A balancer's levelling rod ends at the head in a fork of two plates whose inner faces stand 65 mm apart. Each plate holds a drawn-cup needle bearing, 32 mm outside and 12 mm wide, on a 25 mm cross pin, and is welded to a block 50 mm high that lies between the plates from 170 to 195 mm from the pin's axis; an oil strut passes through the fork and needs the first 155 mm free. The rod pulls with up to 8.5 kN and pushes with 6 kN, shared by the pair; 120 plates a year.

This is a flat strap with an eye, laser cut from 12 mm S355. The thickness equals the needle cup's width, so the cup is supported over its full length and lies flush.

The strap is 50 mm high, like the block, and runs to the block's far face at 195 mm. The eye has a 28 mm radius. Beside the bearing that leaves (56 − 32) × 12 = 288 mm², and half of 8.5 kN gives 15 MPa. Strength is ample; the bearing and the weld set the sizes.

The bearing seat is bored to 31.98 mm for a press fit, and only after both plates are welded to the block. The two needle bearings then share one axis, which separately bored plates couldn't promise after welding.

CAD program (FreeCAD, mm):

```python
"""Long fork plate."""

import FreeCAD as App
import Part
from FreeCAD import Vector

BREAK = 0.5
PRESS = 0.02
FORK_BEARING = {"bore": 25, "od": 32, "width": 12}
FORK_SEAT = FORK_BEARING["od"] - PRESS
FORK_T = FORK_BEARING["width"]
FORK_H = 50
FORK_EYE_R = 28
LONG_FORK = 195


def drilled(shape, point, d, depth):
    return shape.cut(Part.makeCylinder(d / 2, depth, point - Vector(0, 0, depth)))


def sunk(shape, point, d, mouth):
    """A 90 degree countersink from mouth down to d."""
    depth = (mouth - d) / 2
    return shape.cut(Part.makeCone(d / 2, mouth / 2, depth, point - Vector(0, 0, depth)))


def bored(shape, point, d, depth, lead=BREAK):
    shape = drilled(shape, point, d, depth)
    return sunk(shape, point, d, d + 2 * lead)


length = LONG_FORK

eye = Part.makeCylinder(FORK_EYE_R, FORK_T)
bar = Part.makeBox(length, FORK_H, FORK_T, Vector(0, -FORK_H / 2, 0))
plate = eye.fuse(bar).removeSplitter()
plate = bored(plate, Vector(0, 0, FORK_T), FORK_SEAT, FORK_T)

result = plate
Part.show(result)
```
